In a robot's wrist, the drive for axis 5 steps sideways from the forearm's centre to a pinion shaft. This gear sits on that shaft. Distances run forward from its rear face.

- Mate: 43 teeth, module 1.5, 12 mm wide, flush with the rear face, at 60 mm centres.
- Pinion shaft: 17 mm, with a 5 × 5 × 32 mm key sunk 3 mm, from 4 to 36 mm.
- At 40 mm the shaft's bearing begins, 17 × 40 mm. Its inner ring must be clamped by an M6 end screw with a 22 mm washer at the rear face.
- From 36 to 40 mm a fixed plate surrounds the shaft, with a 32 mm hole.
- From 18 to 30 mm another gear, 60 mm across, turns at 60 mm centres. This gear must also slide past it lengthwise.
- Peak torque 41 Nm, reversing, in oil.
- 1,500 needed yearly.

The mate and centre distance leave 37 teeth. Their 58.5 mm tip passes the 60 mm neighbour with 0.75 mm to spare.

The teeth are at one end and the bearing 28 mm beyond them, so gear and spacer are made as one piece. The end screw then clamps gear, sleeve and inner ring in a single stack, with no loose spacer. The sleeve is 28 mm across, which clears the neighbour by 16 mm and leaves 3.2 mm over the keyway. Its last 4 mm drop to 24 mm, to pass the 32 mm hole and press on the inner ring; the key ends before that thinner part.

Tooth force is 41 / 0.0278 = 1,480 N, or about 200 MPa at the root, so the steel is 16MnCr5, hobbed and case hardened. Using the key's whole length keeps its side pressure near 4,800 / (2 × 27) = 90 MPa. The bore is ground after hardening, so that teeth and shaft share one axis.

CAD program (CadQuery, mm):

```python
"""Long offset gear.

Its axis is z, pointing forward from the wrist's centre, so the rear face lies at z = -178.
The keyway runs right through: only the key's section counts here, not its length.
"""

import math
import cadquery as cq

LEAD = 0.5  # lead-in chamfer of seats and shaft ends

MODULE, COUNT = 1.5, 37
PLAY = 0.06  # play: the backlash of the mesh, half of it off each gear
START, END = -178, -166  # of the teeth
SHOULDER = -142
GEAR_FLOOR = -138
TIP = MODULE * (COUNT + 2)
HUB, NOSE, BORE = 28, 24, 17  # diameters

KEY_WIDTH, KEY_HEIGHT, KEY_DEPTH = 5, 5, 3  # DIN 6885; depth: in the shaft
KEYWAY_TOP = BORE / 2 + KEY_HEIGHT - KEY_DEPTH + 0.3


def polar(radius, angle):
    return radius * math.cos(math.radians(angle)), radius * math.sin(math.radians(angle))


def flank(module, count, play, pressure=20):
    """(radius, half the tooth's angle) up an involute flank, from root to tip."""
    pitch, alpha = module * count / 2, math.radians(pressure)
    base, root, tip = pitch * math.cos(alpha), pitch - 1.25 * module, pitch + module
    half = (math.pi / 2 - play / 2 / module) / count + math.tan(alpha) - alpha
    radii = [base + (tip - base) * t for t in (0, 0.45, 1)]
    curve = [(r, math.degrees(half - math.tan(math.acos(base / r)) + math.acos(base / r))) for r in radii]
    return [(root, curve[0][1])] + curve


def toothed(module, count, play, start, end):
    """A prism with involute teeth, pointed beyond the tip circle; a tooth stands on +x."""
    side, step = flank(module, count, play), 360 / count
    beyond = side[-1][0] + 0.3 * module
    outline = cq.Workplane("XY", origin=(0, 0, start)).moveTo(*polar(side[0][0], side[0][1] - step))
    for k in range(count):
        rising, falling = ([polar(r, k * step + s * a) for r, a in side] for s in (-1, 1))
        outline = (
            outline.lineTo(*rising[0])
            .lineTo(*rising[1])
            .threePointArc(rising[2], rising[3])
            .lineTo(*polar(beyond, k * step))
            .lineTo(*falling[3])
            .threePointArc(falling[2], falling[1])
            .lineTo(*falling[0])
        )
    return outline.close().extrude(end - start)


# toothed rim
piece = (
    cq.Workplane("XY", origin=(0, 0, START))
    .circle(TIP / 2)
    .extrude(END - START)
    .edges("%CIRCLE")
    .chamfer(LEAD)
    .intersect(toothed(MODULE, COUNT, PLAY, START, END))
)

# hub and nose
piece = (
    piece.faces(">Z")
    .workplane(origin=(0, 0, END))
    .circle(HUB / 2)
    .extrude(SHOULDER - END)
    .faces(">Z")
    .edges()
    .chamfer(LEAD)
    .faces(">Z")
    .workplane(origin=(0, 0, SHOULDER))
    .circle(NOSE / 2)
    .extrude(GEAR_FLOOR - SHOULDER)
    .faces(">Z")
    .edges()
    .chamfer(LEAD)
)

# bore, with a lead-in at both ends
piece = (
    piece.faces(">Z")
    .workplane(origin=(0, 0, GEAR_FLOOR))
    .hole(BORE)
    .edges("%CIRCLE")
    .edges(cq.selectors.BoxSelector((-9, -9, START - 1), (9, 9, GEAR_FLOOR + 1), boundingbox=True))
    .chamfer(LEAD)
)

# keyway
keyway = cq.Workplane("XY", origin=(0, 0, START - 1)).box(
    KEYWAY_TOP, KEY_WIDTH, GEAR_FLOOR - START + 2, centered=(False, True, False)
)

result = piece.cut(keyway)
```
